Design the upper hook for a sliding pallet fork, 4,000 a year. Datum: the back of the fork's 100 mm wide shank, and the top edge of the rail it rests on.

The rail's front face is 0.5 mm behind the shank. Its lip is 16 mm wide at the edge, with a 20 degree flank behind, and has 19 mm notches. A lock pin runs upright 12 mm behind the shank: a 16 mm nose, which drops 9 mm below the rail's edge, then a 10 mm stem. A 14 mm spring round the stem stands on the nose's shoulder, 13 mm above the edge, and needs 27 mm of length. The lever's cam rolls on the hook's top, 45 mm above the edge. A wall stands 70 mm behind the rail's front. Two uprights stand against it, their front edges 45 mm behind the rail's front, and the hook must slide past them.

The hook carries 4.4 kN down and 6 kN forward. It is welded to a 42CrMo4 shank, then hardened with it. A tipped fork must still slide over the notches.

Four thousand a year justifies forging dies, and S355 welds to the alloy shank and survives its heat treatment. The hook is 90 mm wide and 42 mm deep, with 6 degrees of draft and 5 mm corners. Bevels of 12 mm at 45 degrees are forged down both sides, ready for a full groove weld. I estimate 35 MPa there, still to be tested.

Machining is kept to the working faces. The throat is 18 mm wide at the seat: the 16 mm lip, 0.5 mm in front and 1.5 mm behind, with a matching 20 degree flank. The jaw reaches about 12 mm down behind the lip. The last 10 mm of the seat at each end is eased by 6 degrees, or 1 mm, so it rides over notch edges.

The lock bore is 16.5 mm for 40 mm, which is 13 mm of nose plus the spring, then 10.5 mm for the stem. The top is forged 4 mm high and milled flat for the cam.

CAD program (FreeCAD, mm):

```python
"""Top hook."""

from math import radians, tan

import FreeCAD as App
import Part
from FreeCAD import Vector

LIP_LAND, LIP_ANGLE = 16, 20  # ISO 2328 lip: its width at the edge, and the flank that widens from there
SHANK_PLAY, HOOK_PLAY = 0.5, 1.5  # gaps in front of the lip and behind it
TOP_HOOK_W = 90
HOOK_DEPTH = 42
HOOK_SLOPE = 30
HOOK_R = 5
HOOK_DRAFT = 6
TOP_HOOK_H = 45
TOP_HOOK_TAIL = 37
JAW_H, THROAT_R = 13, 2
RAMP_X, RAMP_ANGLE = 35, 6  # both ends of the top hook's seat are eased, to ride over the notches
WELD_BEVEL, BEVEL_ANGLE = 12, 45  # forged beside the weld face, and filled with weld
HOOK_STOCK = 4  # forged on the top hook, and milled off to a flat for the cam
THROAT_W = SHANK_PLAY + LIP_LAND + HOOK_PLAY
LOCK_Y = 12
NOSE_D = 16
STEM_D = 10
LOCK_PLAY = 0.5
BORE_DEPTH = 40

TOL = 1e-4


def prism(points, direction):
    """A closed polygon, extruded."""
    return Part.Face(Part.makePolygon(points + points[:1])).extrude(direction)


def hook_half(outline, width, depth, side_angle):
    """What one die forms of a hook, from the parting at y = 0."""
    end = width / 2 - depth * tan(radians(side_angle))
    plan = prism(
        [Vector(x, y, -width) for x, y in [(-width / 2, 0), (width / 2, 0), (end, depth), (-end, depth)]],
        Vector(0, 0, 2 * width),
    )
    profile = prism([Vector(-width, y, z) for y, z in outline], Vector(2 * width, 0, 0))
    return profile.common(plan)


def hook_forging(width, height, tail, end_angle):
    """A hook before milling: its weld face at y = 0, its body above z = 0 and its jaw below. The dies part behind the bevels."""
    draft, slope, depth = tan(radians(HOOK_DRAFT)), tan(radians(HOOK_SLOPE)), HOOK_DEPTH - WELD_BEVEL
    knee = (tail + depth * slope - height) / (slope - draft)
    back = hook_half([(0, -JAW_H), (depth, depth * draft - JAW_H), (depth, tail), (knee, height - knee * draft), (0, height)],
                     width, depth, HOOK_DRAFT)
    front = hook_half([(0, -JAW_H), (WELD_BEVEL, WELD_BEVEL * draft - JAW_H),
                       (WELD_BEVEL, height - WELD_BEVEL * tan(radians(end_angle))), (0, height)], width, WELD_BEVEL, BEVEL_ANGLE)
    back = back.makeFillet(HOOK_R, [e for e in back.Edges if e.CenterOfMass.y > TOL])
    front = front.makeFillet(HOOK_R, [e for e in front.Edges if TOL < e.CenterOfMass.y < WELD_BEVEL - TOL])
    front = front.rotated(Vector(0, 0, 0), Vector(0, 0, 1), 180)
    return back.fuse(front).removeSplitter().translated(Vector(0, WELD_BEVEL, 0))


def top_hook_forging():
    return hook_forging(TOP_HOOK_W, TOP_HOOK_H + HOOK_STOCK, TOP_HOOK_TAIL, HOOK_DRAFT)


def throat():
    """The room that a hook leaves for a rail's lip, under its seat."""
    deep = 2 * JAW_H
    outline = [(0, 0), (0, -deep), (THROAT_W + deep * tan(radians(LIP_ANGLE)), -deep), (THROAT_W, 0)]
    room = prism([Vector(-TOP_HOOK_W / 2, y, z) for y, z in outline], Vector(TOP_HOOK_W, 0, 0))
    corner = Vector(0, THROAT_W, 0)
    return room.makeFillet(THROAT_R, [e for e in room.Edges if (e.CenterOfMass - corner).Length < TOL])


body = top_hook_forging().cut(throat())
for side in (-1, 1):
    ramp = throat().rotated(Vector(0, 0, 0), Vector(0, 1, 0), -side * RAMP_ANGLE)
    body = body.cut(ramp.translated(Vector(side * RAMP_X, 0, 0)))

stock = Part.makeBox(
    2 * TOP_HOOK_W, 2 * TOP_HOOK_W, 2 * HOOK_STOCK, Vector(-TOP_HOOK_W, -TOP_HOOK_W, TOP_HOOK_H)
)
body = body.cut(stock)

lock = Vector(0, LOCK_Y, -JAW_H)
nose_bore = Part.makeCylinder((NOSE_D + LOCK_PLAY) / 2, JAW_H + BORE_DEPTH, lock)
stem_bore = Part.makeCylinder((STEM_D + LOCK_PLAY) / 2, 2 * TOP_HOOK_H, lock)

result = body.cut(nose_bore).cut(stem_bore).removeSplitter()
Part.show(result)
```
